Cooling air enters and leaves an outdoor high-voltage cabinet through louvres in its doors, and behind each group something must stop a wire pushed through from outside, and driven rain, without choking the air. A group has eight slits that open downward, in two columns of four rows; from the middle of the lowest row it spreads 144.5 mm to either side and 95 mm upward, and its slits have about 56 cm² of free area together. The part sits on the flat inner face of the door and swings with it; 600 a year are needed, for -30 to +40 °C.

A plate held a short way behind the slits stands in a wire's way, while air turns and leaves below it. I fold it as a hat: a 330 mm wide face, two sides that hold it 20 mm off the door, two 22 mm feet to weld on, and a flange that closes its top.

The face reaches 20.5 mm past the slits at each side. It is 150 mm high and starts 27 mm below the lowest slit, so it also stands 28 mm above the louvres. A wire that rises at less than 54° (28 over 20 mm) meets it; steeper ones can miss it. The slits' hoods are 14 mm high and open 6.25 mm deep, so a straight 3 mm wire can enter the top row at 62°. It rises 38 mm over those 20, and under an open top its underside would clear the face by 3 mm and let it into the cabinet. So a flange, folded from the face toward the door, closes the top. It ends 1 mm short of the door and the sides, so that the feet still seat. At each end of its bend stays a hole 2.7 mm across, and at each foot's bend, beside the door, one of 2.6 mm; all four are welded shut. A 3 mm wire then finds no way over the face, and the open bottom still passes the air. The part remains to be tested with a probe.

Only the bottom is open. It passes 330 x 20 mm = 66 cm², more than the slits' 56 cm², so it does not throttle them. Rain that strikes the face runs down and out at the bottom.

Five bends in 2.75 mm galvanised sheet, laser-cut, and four spots of weld make the whole part. The flange is folded last, between the sides.

The part in OpenSCAD (millimetres):

```openscad
// Louvre baffle. z = 0 is its lower edge, 27 mm below the lowest slits; y runs inward from the door's inner face.

$fn = 96;

SHEET = 2.75;  // 12-gauge galvanised
BEND_R = 3;
BAFFLE = [330, 150, 20];  // width, height, depth
FLANGE_GAP = 1;  // from the top flange to the door and the sides
CORNER_GAP = 0.3;  // slits between the flange's bend and the sides' bends

// The unit normal to the left of the way from a to b.
function left(a, b) = let (w = (b - a) / norm(b - a)) [-w.y, w.x];

// The section of folded sheet: the points run along one face, and the metal lies to their left.
module folded(points, t = SHEET, r = BEND_R) {
    last = len(points) - 1;
    lefts = [for (i = [0 : last - 1]) left(points[i], points[i + 1])];
    steps = ceil($fn / 4);

    // Pairs of points, on the face and on the back, around each bend's centre
    bends = [
        for (k = [1 : last - 1])
            let (
                a = lefts[k - 1],
                b = lefts[k],
                turn = atan2(cross(a, b), a * b),
                d = turn > 0 ? r + t : -r,
                centre = points[k] + (a + b) * d / (1 + a * b)
            )
            for (i = [0 : steps])
                let (
                    angle = atan2(a.y, a.x) + turn * i / steps,
                    n = [cos(angle), sin(angle)]
                )
                [centre - n * d, centre - n * (d - t)]
    ];
    pairs = concat(
        [[points[0], points[0] + lefts[0] * t]],
        bends,
        [[points[last], points[last] + lefts[last - 1] * t]]
    );

    polygon(concat(
        [for (p = pairs) p[0]],
        [for (i = [len(pairs) - 1 : -1 : 0]) pairs[i][1]]
    ));
}

w = BAFFLE[0];
h = BAFFLE[1];
d = BAFFLE[2];

bend_z = h - SHEET - BEND_R;  // where the top flange's bend begins

union() {
    difference() {
        linear_extrude(height = h)
            folded([[-w / 2 - 22, 0], [-w / 2, 0], [-w / 2, d], [w / 2, d], [w / 2, 0], [w / 2 + 22, 0]]);

        // Makes room for the flange's bend
        translate([BEND_R - w / 2, d - 1, bend_z])
            cube([w - 2 * BEND_R, SHEET + 2, h]);
    }

    // The flange's bend; the holes at its ends are welded shut
    rotate([90, 0, 90])
        linear_extrude(height = w - 2 * (BEND_R + CORNER_GAP), center = true)
            folded([[FLANGE_GAP, h - SHEET], [d, h - SHEET], [d, bend_z - 10]]);

    // The flange closes the top, so that no steep wire passes over the face
    translate([FLANGE_GAP - w / 2, FLANGE_GAP, h - SHEET])
        cube([w - 2 * FLANGE_GAP, d - BEND_R - FLANGE_GAP, SHEET]);
}
```
